Fixed body of an outer-rotor camera motor; 3,000 a year, dry air. Datum: rear face z = 0, output toward minus z.

- Steel core: bore 36.6, flats y ±16.9, z -5.55 to -13.6; coils up to z -4.5; it sheds 11 W.
- Bearings, 23/21.4 outer rings, 4 wide: rear from z 0, fixed; front from z -8.4, sliding, with a 19.4/22.8 spring washer in the 1 mm behind.
- Rotor: rim 57/60 to z -4; disc 31 across to -13.2; screw tips on a 26 circle to -12.7.
- Cover: 57 bore, lands at z -1; three M3 on 43, at 90, 210 and 330 degrees.
- Brackets: four M3 each on 31 and 45, on the diagonals.
- Terminal board 16.6 x 11 x 1.2, corners R2, centred at y -20, flush; M1.6 screws at x ±6. Three wire-wrapped pins, pitch 2.54, cross at y -18.4.

Loads: 25 N sideways at z -97, 0.45 N m.

The core's heat and the bearings' alignment decide this piece. I turn it from 6061 bar, with the hub and both bearing seats in one chucking, and mill the rest.

The hub is 36.52 mm, which leaves 0.04 mm a side for adhesive, and a 37.6 mm shoulder stops the core. Two flats clock it. The rear seat has 0.02 mm of play for bonding; the front one is 23 H6, so its bearing slides with little play. Between them a shoulder 3.4 mm long stops the rear ring and backs the spring washer.

The plate is 3.5 mm thick out to 49 mm, for the screws' thread, and 1.8 mm from there to the rim. A groove between hub and bearing tube saves more weight. The four holes on 31 mm are therefore blind, 5 mm deep, with 1.6 mm left above the groove. The tube stops 0.5 mm short of the screw tips, and the rim 0.5 mm from the rotor.

The four holes on 45 mm run through, and the coils lie 1 mm below them: a bracket's screw that reaches 4.5 mm deep touches the winding. The drawing therefore limits these screws to 4 mm deep, which keeps their tips 0.5 mm off the coils. I ask the brackets' designer to choose their length by it: the bracket's thickness plus 4 mm at most. I keep the holes open, since a 0.5 mm floor would leave them under 3 mm of thread.

CAD program (CadQuery, mm):

```python
"""Base. Plate, hub for the core and bearing tube; z = 0 is the rear face."""

import math
import cadquery as cq

BODY_D = 60
LEAD_IN = 0.3
BREAK = 0.2
BONDED_PLAY = 0.02  # on the diameter of a bearing that slides in and is bonded
M3 = 3
M3_PITCH = 0.5
MIDDLE_PCD, OUTER_PCD = 31, 45  # four M3 each, on the diagonals, in the cover and in the base
SCREW_PCD = 43  # the cover's three screws
BEARING_D = 23
BEARING_W = 4
OUTER_RING_BORE = 21.4
WAVE_FITTED = 1
SHEET, SHEETS = 0.35, 23  # each stack is gauged to 0.2, a sheet more or less; the coils then clear the rotor's floor by 0.7
STACK_H = SHEET * SHEETS
CORE_BORE, YOKE_D = 36.6, 39.6  # the yoke lies straight on the base's hub, which takes its heat
CORE_FLAT = 16.9  # two flats clock the core, and carry the pin header and the star point
RING_H = 10.4
CAP_RIM_H = 2.8
SPIGOT_H = 4.8
MAGNET_SEAT_H = 3.6
RUNNING_GAP, BASE_RIM_H, REGISTER_H, REGISTER_D = 0.5, 2.5, 1, 56.9
PLATE_T = REGISTER_H + BASE_RIM_H
PLATE_D, PLATE_EDGE_T, SKIRT_BORE = 49, 1.8, 57.4  # a channel lightens the plate outside its holes
HUB_D, HUB_FLAT = CORE_BORE - 0.08, CORE_FLAT - 0.05  # bonded in the core
CORE_STOP_D = 37.6
HUB_BORE, HUB_HOLLOW, TUBE_D = 32, 7, 25.6  # a groove between hub and bearing tube lightens them
TUBE_SUNK = 1.4  # the tube ends short of the hub, and leaves room for the tips of the payload's screws
HUB_THREAD_L, HUB_DRILL_L = 4, 5  # the blind holes over the hub
SEAT_D = BEARING_D + BONDED_PLAY  # the rear 6703's seat
FRONT_SEAT_D = BEARING_D  # H6: the front 6703 slides in it, and keeps the rotor from rocking
PHASE_W, PHASE_L, PHASE_R, PHASE_T, PHASE_Y, POCKET_PLAY = 16.6, 11, 2, 1.2, -20, 0.2
PIN_Y = 1.6
FIX_X = 6
M16 = 1.6
LEAD_SLOT_L, LEAD_SLOT_W = 8.2, 3  # passes the pins with their wraps
Z_CORE = MAGNET_SEAT_H
Z_FRONT_BEARING = SPIGOT_H
Z_WAVE = Z_FRONT_BEARING + BEARING_W
Z_SKIRT = CAP_RIM_H + RING_H + RUNNING_GAP
Z_COVER = Z_SKIRT + BASE_RIM_H
Z_BASE = Z_COVER + REGISTER_H
BASE_H = Z_BASE - Z_CORE


def polar(radius, angle):
    return radius * math.cos(math.radians(angle)), radius * math.sin(math.radians(angle))


def bolt_circle(pcd, count, start):
    return [polar(pcd / 2, start + k * 360 / count) for k in range(count)]


MIDDLE_HOLES = bolt_circle(MIDDLE_PCD, 4, 45)
OUTER_HOLES = bolt_circle(OUTER_PCD, 4, 45)
SCREW_HOLES = bolt_circle(SCREW_PCD, 3, 90)
FIX_XS = [-FIX_X, FIX_X]


def half_section(*corners):
    """The points of the profile to revolve, from corners (diameter, z) or (diameter, z, chamfer)."""
    points = []
    for k, (d, z, *size) in enumerate(corners):
        if not size:
            points.append((d / 2, z))
            continue
        for neighbour in (corners[k - 1], corners[(k + 1) % len(corners)]):
            dx, dz = (neighbour[0] - d) / 2, neighbour[1] - z
            t = size[0] / math.hypot(dx, dz)
            points.append((d / 2 + t * dx, z + t * dz))
    return points


skirt, core_top = -PLATE_T, STACK_H - BASE_H
front_seat, tube_end, hollow = Z_WAVE + WAVE_FITTED - Z_BASE, TUBE_SUNK - BASE_H, HUB_HOLLOW - BASE_H
base = cq.Workplane("XZ").polyline(half_section(
    (SEAT_D, 0, LEAD_IN), (REGISTER_D, 0, LEAD_IN), (REGISTER_D, -REGISTER_H), (BODY_D, -REGISTER_H, BREAK), (BODY_D, skirt, BREAK),
    (SKIRT_BORE, skirt), (SKIRT_BORE, -PLATE_EDGE_T), (PLATE_D, -PLATE_EDGE_T), (PLATE_D, -PLATE_T), (CORE_STOP_D, -PLATE_T),
    (CORE_STOP_D, core_top), (HUB_D, core_top), (HUB_D, -BASE_H, LEAD_IN), (HUB_BORE, -BASE_H, BREAK), (HUB_BORE, hollow),
    (TUBE_D, hollow), (TUBE_D, tube_end), (FRONT_SEAT_D, tube_end, LEAD_IN), (FRONT_SEAT_D, front_seat),
    (OUTER_RING_BORE, front_seat), (OUTER_RING_BORE, -BEARING_W), (SEAT_D, -BEARING_W),
)).close().revolve(360, (0, 0, 0), (0, 1, 0))

below_plate = cq.Workplane("XY").workplane(offset=skirt)
flats = below_plate.circle(YOKE_D / 2).extrude(-BASE_H).cut(
    below_plate.rect(BODY_D, 2 * HUB_FLAT).extrude(-BASE_H)
)
base = base.cut(flats)

# pocket for the phase board, and the slot under its pins
pocket = (
    cq.Sketch()
    .push([(0, PHASE_Y)])
    .rect(PHASE_W + 2 * POCKET_PLAY, PHASE_L + 2 * POCKET_PLAY)
    .reset()
    .vertices()
    .fillet(PHASE_R + POCKET_PLAY)
)
base = (
    base.copyWorkplane(cq.Workplane("XY"))
    .placeSketch(pocket)
    .cutBlind(-PHASE_T)
    .pushPoints([(0, PHASE_Y + PIN_Y)])
    .slot2D(LEAD_SLOT_L, LEAD_SLOT_W)
    .cutBlind(-PLATE_T)
)

# note for the drawing, at the holes on 45 mm: screws 4 mm deep at most, for the coils lie 1 mm under the plate
base = (
    base.pushPoints(OUTER_HOLES + SCREW_HOLES)
    .cskHole(M3, M3 + BREAK, 90)
    .pushPoints(MIDDLE_HOLES)
    .cskHole(M3, M3 + BREAK, 90, depth=HUB_THREAD_L)
    .pushPoints(MIDDLE_HOLES)
    .hole(M3 - M3_PITCH, HUB_DRILL_L)
    .pushPoints([(x, PHASE_Y) for x in FIX_XS])
    .hole(M16)
)

result = base
```
